Where a 12 mm spindle slides out of an actuator's housing, dust and splashes must stay out to IP54 at 0 to 50 °C, often with the unit mounted overhead. The housing ends in a round collar: from its lower end, a bead 22 mm across lies 1 to 2 mm up and a neck 20.5 mm across 2.5 to 4.5 mm up, while the flange of an oil-filled bronze bush, 18 mm across, stands 1.5 mm below. The spindle has a groove 10.5 mm across and 1.3 mm wide, whose lower edge travels from 4.4 to 22.4 mm below the collar's end; a coupling follows 4.3 mm below the groove, guide rails leave 51 mm across, narrowing to 45 mm at the housing, and we need 50,000 seals a year.

The seal has to follow 18 mm of travel without pulling itself off, so it is a bellows that unfolds rather than stretches. Its wall measures about 33 mm along the folds, and its ends are only about 25 mm apart at full extension. Fully drawn in, four layers of 1 mm share about 6 mm of height.

The rubber is chloroprene, which stands water, these temperatures and a film of oil. EPDM stands water and the temperature range too, but it swells and softens in mineral oil, and the bush leaves a film of oil on the spindle, so an EPDM cuff and bead would slacken in time. The seal is moulded round a core, and the cuff must stretch from 19.9 to 34 mm, about 70%, to strip off it. A stiff plastic would not do that.

The folds are 36 mm across outside, clear of the rails, and 20 mm inside, which clears the bush flange by 1 mm all round. The cuff is 0.6 mm smaller than the collar's neck and stretches 11% to snap over the bead. At the other end a 9.9 mm bead grips the 10.5 mm groove and travels with the spindle.

The model, in build123d:

```python
"""Boot. A bellows: its cuff snaps over the base's collar, and its bead travels in the spindle's groove.

Moulded in chloroprene, because the spindle carries oil from its bush.

Z = 0 is the groove's lower edge, drawn 8.4 mm below the collar's end.
"""

from build123d import *

COLLAR_D = 20.5


def rect(x0, x1, y0, y1, r=0):
    return [(x0, y0, r), (x1, y0, r), (x1, y1, r), (x0, y1, r)]


def outline(corners):
    with BuildSketch() as sketch:
        Polygon(*[c[:2] for c in corners], align=None)
        for x, y, *r in corners:
            if any(r):
                fillet(sketch.vertices().sort_by_distance((x, y, 0))[0], r[0])
    return sketch.face()


BOOT_FOLDS = [(11.6, 11), (17.5, 7.8), (17.5, 6.4), (10.5, 5.2), (10.5, 3.9), (16.3, 2.9), (16.3, 1.5), (7, 0.6)]
BOOT_HEIGHT = 12.9
BOOT_GRIP = 0.3
BOOT_GROOVE_D = 10.5
BOOT_BEAD = 1.3

cuff = COLLAR_D / 2 - BOOT_GRIP
with BuildPart() as part:
    with BuildSketch(Plane.XZ):
        with BuildLine():
            Polyline(BOOT_FOLDS)
            offset(amount=0.5)
        make_face()
        add(outline([(cuff, 10.9), (12.3, 10.2), (12.3, BOOT_HEIGHT), (cuff, BOOT_HEIGHT)]))
        add(outline(rect(BOOT_GROOVE_D / 2 - BOOT_GRIP, 7.5, 0, BOOT_BEAD)))
    revolve(axis=Axis.Z)

result = part.part
```
